In front of a sliding instrument shelf, 21 mm thick, a fixed strip must close the gap to the body's front wall and keep rain off the batteries below; two are needed a year. Measured forward from the body's middle, the shelf ends at 488.5 mm and the wall's inner face stands at 555.9 mm. The strip rests on a cross rail that spans 470 to 510 mm and on side rails centred 560 mm to left and right, whose upper slots take M6 screws, and it must pass two corner posts that fill everything beyond 540 mm forward and 500 mm sideways. Foam tape 15 mm high seals it to the wall across a 3 mm joint, sealant closes it to the posts, the shelf needs the same 3 mm, and a hand may lean on it with 300 N.

I rout the ledge from 21 mm plywood, so that its top is flush with the shelf and a flat rubber lip can cover the joint between them. The thickness also gives the 15 mm foam tape a full edge to stick to. Paint seals the wood.

The strip starts at 491.5 mm and ends at 552.9 mm, which leaves 3 mm to the shelf and 3 mm to the wall. It is 1,160 mm long where it lies on the side rails. At 539 mm forward it steps in to 998 mm and passes between the posts with 1 mm of play, which the sealant fills. The corners have a radius of 5.5 mm, which a router cutter can make on the inside too.

One 6.6 mm hole at each end takes the screw into the side rail. The front edge overhangs the cross rail by 43 mm, and only the two end screws hold the strip down. A 300 N hand on that edge at mid-length tips the strip over the rail with 12.9 N m, half of it to each end. This twists the wood with only about 1 MPa of shear and lets the edge sink by about 2 mm until the hand is gone. Each screw, 24 mm behind the step where the strip bears on the side rail, is pulled with about 270 N, which an M6 carries easily.

The model, in OpenSCAD:

```openscad
// Front ledge.

$fn = 96;

P = 40;
SLOT_W = 8.2;
CLEAR_6 = 6.6;
BODY = 1160;
RAIL_AT = (BODY - P) / 2;
INSIDE = BODY / 2 - P;
SHELF_T = 21;
SHELF_RAIL_Y = 490;
SHELF_JOINT = 3;  // the shelf slides on two runners, between two ledges that stay in the body
LEDGE_Y = [SHELF_RAIL_Y + SHELF_JOINT / 2, RAIL_AT - SLOT_W / 2 - SHELF_JOINT];
LEDGE_FIX = 515;
LEDGE_R = 5.5;

// Rounds outer and inner corners alike.
module rounded(r) {
    offset(r = r) offset(r = -2 * r) offset(delta = r) children();
}

// It lies on the cross rail and both side rails, and reaches between the posts to the wall.
module ledge() {
    near = LEDGE_Y[0];
    far = LEDGE_Y[1];
    notch = INSIDE - 1;
    half = [[BODY / 2, near], [BODY / 2, notch], [notch - P, notch], [notch - P, far]];

    linear_extrude(SHELF_T)
        difference() {
            rounded(LEDGE_R)
                polygon(concat(half, [for (i = [3:-1:0]) [-half[i][0], half[i][1]]]));
            for (x = [-RAIL_AT, RAIL_AT])
                translate([x, LEDGE_FIX]) circle(d = CLEAR_6);
        }
}

ledge();
```
